- The cargo bay of an off-road carrier has a lashing rail all round; this part is one long side of it.
- Datum: centre line of the front rail, at the corner.
- Rear rail: parallel to it, 1,241 mm back. Both are 20 mm square tube and meet this part at right angles, at the same height.
- A third cross rail, of the same tube, butts on its inside 1,042 mm back.
- Posts, 20 mm square, support it from below at 51, 361, 671 and 981 mm.
- Cargo straps 25 mm wide go round it anywhere between the posts.
- Load: 300 kg of cargo at 1 g sideways on three straps, so 1 kN at any point.
- Rain, mud and gloved hands; no open ends that fill with water.
- 400 pieces a year.

The neighbours set the outside at 20 mm square. Open are the wall, the steel and the corners.

The longest span that a strap can load is 310 mm between posts. With 1 kN in its middle, and no help from the next spans, the moment is 1,000 x 310 / 4 = 78 N m. A 1.5 mm wall gives a section modulus of about 0.58 cm³, so the stress is about 133 MPa, and S235 is enough.

Both ends are sawn at 45°, so the rail is 1,261 mm long outside and 1,221 mm inside. The mitres close the tube at the corners once they are welded, and leave no cut edge for hands or webbing. The tube's own rounded corners, 3 mm outside, are kind to the straps too. Nothing is drilled, so the straps can sit anywhere.

CAD program (FreeCAD, mm):

```python
"""Side rail, drawn upright: z runs back from the front rail's centre line, and +x points out of the bay."""

import math

import FreeCAD as App
import Part
from FreeCAD import Vector

PLATE = 2
BULKHEAD_Y = 522
TUBE, TUBE_WALL = 20, 1.5
RAIL_REAR_Y = 720
RAIL_FRONT_Y = -BULKHEAD_Y + PLATE / 2
length = RAIL_REAR_Y - RAIL_FRONT_Y
start = -45
end = 45
size = TUBE
wall = TUBE_WALL


def rounded_bar(side, radius):
    bar = Part.makeBox(side, side, length + 2 * size, Vector(-side / 2, -side / 2, -size))
    corners = [e for e in bar.Edges if e.Length > length]
    return bar.makeFillet(radius, corners)


tube = rounded_bar(size, 2 * wall).cut(rounded_bar(size - 2 * wall, wall))

# Side view of the rail between its two mitres
start_rise = size * math.tan(math.radians(start))
end_rise = size * math.tan(math.radians(end))
mitres = Part.Face(Part.makePolygon([
    Vector(-size, -size, -start_rise),
    Vector(size, -size, start_rise),
    Vector(size, -size, length + end_rise),
    Vector(-size, -size, length - end_rise),
    Vector(-size, -size, -start_rise),
])).extrude(Vector(0, 2 * size, 0))

result = tube.common(mitres)
Part.show(result)
```
